- The underside of the port half of a wing that pulls a towed vehicle down. One a year.
- Datum: the spar's axis (aft and up positive) and the vehicle's centreline.
- It lies on five ribs, at 97, 318, 540, 762 and 982 mm from the centreline. Their lower edges follow a radius of 1,203.5 mm about a point 91 mm aft and 1,131 mm up, and end 440 mm aft.
- Each rib has M4 threads that enter its lower edge squarely at −94 and 399, on lines through −85 and 390 at the height of the spar's axis.
- The front edge meets a rounded nose shell at (−118, −56). The rear edge ends at 515, where both skins together are 5 mm thick.
- A root rib reaches down past the wing's underside between 54 and 74 mm from the centreline. An end plate stands at 992 mm.
- The sea sucks on it with about 9.5 kPa.
- The wing floods when it goes down and must drain on deck, where hands touch it.

The ribs describe one constant radius, so a flat sheet can be cut and simply rolled. I take 2 mm 5052-H32, which rolls well and lasts in the sea under paint. Its outside radius is 1,206 mm.

Between ribs it spans about 212 mm. As a strip held at both ends it sees 0.0095 × 212² / (2 × 2²) = 53 MPa. The suction pulls it off its ribs, so it is bonded to them, and ten M4 screws back the bond up.

The sheet starts 74.5 mm from the centreline, just clear of the root rib, and runs out to the end plate at 992 mm.

Each of the four bays has a 12 mm hole, 58 mm aft of the spar and close to the lowest part of the curve. It lets water in on the way down and out again on deck. The outline and these holes have their edges broken by 0.3 mm, by hand.

The part in CadQuery (millimetres):

```python
"""Port lower skin."""

import math
import cadquery as cq


def sin(a):
    return math.sin(math.radians(a))


def cos(a):
    return math.cos(math.radians(a))


def polar(r, a):
    return cq.Vector(r * cos(a), r * sin(a))


CLEARANCE = {3: 3.4, 4: 4.5, 5: 5.5, 6: 6.6, 8: 9, 10: 11, 12: 13.5, 16: 17.5}
EDGE_BREAK = 0.3  # on the cut edges of sheet and plate that the crew's hands meet
WING_ROOT = 54
WING_TIP = 992
SKIN_T = 2
RIB_X = (97, 318, 540, 762)
END_RIB_T = 20
TIP_RIB_X = WING_TIP - END_RIB_T / 2
WING_NOSE, WING_NOSE_R, WING_TAIL, WING_TAIL_T = cq.Vector(-107, 6), 63, cq.Vector(515, 5), 5
WING_FLARE = 10
FLOOD_D = 12
FLOOD_Y = 60
SKIN_SCREW_Y = (-85, 390)


def wing_arc():
    """Centre, outer radius, start angle and sweep of the arc that runs from the round nose to the trailing edge."""
    start = -(90 + WING_FLARE)
    chord = WING_TAIL - cq.Vector(0, WING_TAIL_T / 2) - WING_NOSE - polar(WING_NOSE_R, start)
    half = WING_FLARE + math.degrees(math.atan2(chord.y, chord.x))
    r = chord.Length / (2 * sin(half))
    return WING_NOSE + polar(WING_NOSE_R - r, start), r, start, 2 * half


def skin_seat(y):
    """The plane on the skin's outside, square over the wing's point y; its normal points out."""
    centre, r = wing_arc()[:2]
    out = (cq.Vector(y, 0) - centre).normalized()
    seat = centre + out * r
    return cq.Plane(origin=(0, seat.x, seat.y), xDir=(1, 0, 0), normal=(0, out.x, out.y))


def drills(y, xs, d):
    """The drills for a row of holes through the skin at y."""
    return (
        cq.Workplane(skin_seat(y))
        .pushPoints([(x, 0) for x in xs])
        .circle(d / 2)
        .extrude(SKIN_T + 1, both=True)
    )


SKIN_RIB_X = (*RIB_X, TIP_RIB_X)  # the lower skin ends beside the root rib's horn
SKIN_FROM = WING_ROOT + END_RIB_T + 0.5
FLOOD_X = [(a + b) / 2 for a, b in zip(SKIN_RIB_X, SKIN_RIB_X[1:])]

centre, r, start, sweep = wing_arc()
outer = [(centre + polar(r, start + sweep * f)).toTuple()[:2] for f in (0, 0.5, 1)]
inner = [(centre + polar(r - SKIN_T, start + sweep * f)).toTuple()[:2] for f in (0, 0.5, 1)]

skin = (
    cq.Workplane("YZ", origin=(SKIN_FROM, 0, 0))
    .moveTo(*outer[0])
    .threePointArc(outer[1], outer[2])
    .lineTo(*inner[2])
    .threePointArc(inner[1], inner[0])
    .close()
    .extrude(WING_TIP - SKIN_FROM)
)

skin = skin.cut(drills(FLOOD_Y, FLOOD_X, FLOOD_D))
for y in SKIN_SCREW_Y:
    skin = skin.cut(drills(y, SKIN_RIB_X, CLEARANCE[4]))

# the outline and the flood holes, on both sides of the sheet
result = skin.edges().filter(lambda e: e.Length() > 3 * FLOOD_D).chamfer(EDGE_BREAK)
```
